A conveyor table stands on four supports inside a frame of slotted aluminium profile. Three of them are this post, so we need 30 a year.

Heights are from the underside of the frame's bearer, a 45 x 45 profile that passes beside the post's foot. The table's side rail, also 45 x 45, occupies 132 to 177 mm. The post stands against the outer side of the rail and against the inner side of the bearer. The belt's surface is at 184 mm, and nothing should rise above it.

One post may have to carry 400 N from the table and the press of the label pad, with the load entering at the rail, 45 mm from the post's centre line. The table's height is set once, at assembly, and must then hold. Dry indoor hall.

The post links two slotted profiles that pass at different heights, so it is a plain 176 mm length of the same 45 x 45 profile. It needs only two saw cuts.

It runs from 1 to 177 mm, level with the top of the rail and 7 mm below the belt's surface. Its side faces lie flat against rail and bearer, and cast corner brackets join them with M8 screws and nuts in the slots. No hole fixes the height, so the table can be levelled before the screws are tightened.

The load is small for the section. 400 N at 45 mm gives 18 N m; with a section modulus of about 7,400 mm³ that is 2.4 MPa. A smaller profile would carry it too, but it would need other nuts and brackets than the frame's.

CAD program (FreeCAD, mm):

```python
"""Table post. z = 0 is its lower end, 1 above the bearer's underside. MIDDLE_Z and TABLE_Z are heights above the floor: the middle of the 45 beam under the bearer, and the middle of the table's rail."""

import FreeCAD as App
import Part
from FreeCAD import Vector

P, SLOT, LIP, CORE = 45, 10, 4.5, 6.8  # 45 series profile, slot 10
MIDDLE_Z = 1087.5
TABLE_Z = 1264.5
Z = Vector(0, 0, 1)


def both(half):
    return -half, half


def profile(length):
    """45 x 45, standing on z = 0."""
    half = P / 2
    side = [(SLOT / 2, 1), (SLOT / 2, -LIP), (10.5, -LIP), (10.5, -10), (7.5, -13)]
    outline = [*side, *[(-a, b) for a, b in side[::-1]]]
    points = [Vector(a, half + b, 0) for a, b in outline]
    slot = Part.Face(Part.makePolygon(points + points[:1])).extrude(Z * length)

    body = Part.makeBox(P, P, length, Vector(-half, -half, 0))
    body = body.makeFillet(3, [e for e in body.Edges if e.BoundBox.ZLength > length / 2])

    cuts = [slot.rotated(Vector(0, 0, 0), Z, angle) for angle in (0, 90, 180, 270)]
    for x in both(half - 6):
        for y in both(half - 6):
            cuts.append(Part.makeBox(7, 7, length, Vector(x - 3.5, y - 3.5, 0)))
    cuts.append(Part.makeCylinder(CORE / 2, length))
    return body.cut(cuts)


TABLE_POST = TABLE_Z - MIDDLE_Z - 1

result = profile(TABLE_POST)
Part.show(result)
```
